Please design the hub of a floor robot's drive wheel. Take z = 0 at the wheel's inner face and measure outward along the axle.

The tyre is rubber, 16 wide and 58 across, with a relaxed bore of 50.6. Round the middle of its bore runs a groove 0.8 deep, 1.6 wide at the bottom and 2.4 at the mouth. It has to stay on without glue.

The axle is 4 across with one flat, 3.5 across, which starts at z 0.8. It ends at z 14.8. A clip 7 across sits in a groove at z 12.85. The gearbox's bearing boss, 10.6 across, stands out to z 0.2 around the axle.

Peak torque is 0.3 N m, and up to 13 N rests on one wheel. Hair and grit are about. We build 200,000 hubs a year.

The axle's flat sets the boss length. At 0.3 N m, with pressure rising toward the flat's edge, the full 11.8 from z 0.8 to 12.6 sees about 44 MPa. Half that length would see nearly 90, too much for nylon. PA6 also takes the knocks of door bars, and it moulds cheaply.

The rim is 52 across, so the tyre is stretched by 1.4 on the diameter. A ridge 0.7 high at mid-width fills the tyre's groove and stops it walking off. The mould parts at that ridge, and the rim has 1° of draft to both sides.

A 1.6 web joins rim and boss at z 11 to 12.6. This leaves a recess 3.4 deep outside, in which clip and axle end lie below the wheel's face. Six ribs, 1.2 thick, stiffen the web from inside. The boss starts 0.6 clear of the gearbox, and its bore has a lead-in for the axle.

The part in FreeCAD (millimetres):

```python
"""Wheel hub."""

import math
import FreeCAD as App
import Part
from FreeCAD import Vector

THIN = 1.6
RIB = 1.2
DRAFT = 1
RIB_DRAFT = 0.6
LEAD_IN = 0.4
WHEEL_W = 16
AXLE_D = 4
AXLE_FLAT = 3.5
HUB_RIM_D = 52
HUB_BOSS_D = 8.4
HUB_BOSS = (0.8, 12.6)


def lean(height, draft=DRAFT):
    """How far a drafted face leans over a height."""
    return height * math.tan(math.radians(draft))


def plate(w, h, z):
    x, y = w / 2, h / 2
    return Part.makePolygon([Vector(-x, -y, z), Vector(x, -y, z), Vector(x, y, z), Vector(-x, y, z), Vector(-x, -y, z)])


def lathe(section):
    """Revolves a section (r, z) about an upright axis."""
    points = [Vector(x, 0, z) for x, z in section]
    face = Part.Face(Part.makePolygon(points + points[:1]))
    return face.revolve(Vector(0, 0, 0), Vector(0, 0, 1), 360)


def flatted(d, across_flat, z):
    r, y = d / 2, across_flat - d / 2
    x = math.sqrt(r**2 - y**2)
    left, right = Vector(-x, y, z), Vector(x, y, z)
    arc = Part.Arc(left, Vector(0, -r, z), right).toShape()
    return Part.Wire([arc, Part.LineSegment(right, left).toShape()])


def make_wheel_hub():
    r, middle, (boss_z, web_top) = HUB_RIM_D / 2, WHEEL_W / 2, HUB_BOSS
    web, draft = web_top - THIN, lean(middle)
    hub = lathe([(0, boss_z), (HUB_BOSS_D / 2 - draft, boss_z), (HUB_BOSS_D / 2, web), (r - THIN - 0.3, web), (r - THIN - 0.1, 0), (r - draft, 0),
                 (r, middle - 1), (r + 0.7, middle - 0.7),
                 (r + 0.7, middle + 0.7), (r, middle + 1), (r - draft, WHEEL_W), (r - THIN - 0.1, WHEEL_W), (r - THIN - 0.3, web_top), (0, web_top)])

    rib_z = WHEEL_W / 4
    inset = 2 * lean(web - rib_z, RIB_DRAFT)
    rib = Part.makeLoft([plate(HUB_RIM_D - 2 - inset, RIB - inset, rib_z), plate(HUB_RIM_D - 2, RIB, web)], True, True)
    ribs = [rib.rotated(Vector(0, 0, 0), Vector(0, 0, 1), a) for a in (0, 60, 120)]
    hub = hub.multiFuse(ribs).removeSplitter()

    bore_d, bore_flat = AXLE_D + 0.08, AXLE_FLAT + 0.08
    bore = Part.Face(flatted(bore_d, bore_flat, boss_z)).extrude(Vector(0, 0, web_top - boss_z))
    flare = 2 * lean(LEAD_IN, 40)
    lead_in = Part.makeLoft([flatted(bore_d + flare, bore_flat + flare, boss_z), flatted(bore_d, bore_flat, boss_z + LEAD_IN)], True, True)
    return hub.cut(bore).cut(lead_in).removeSplitter()


result = make_wheel_hub()
Part.show(result)
```
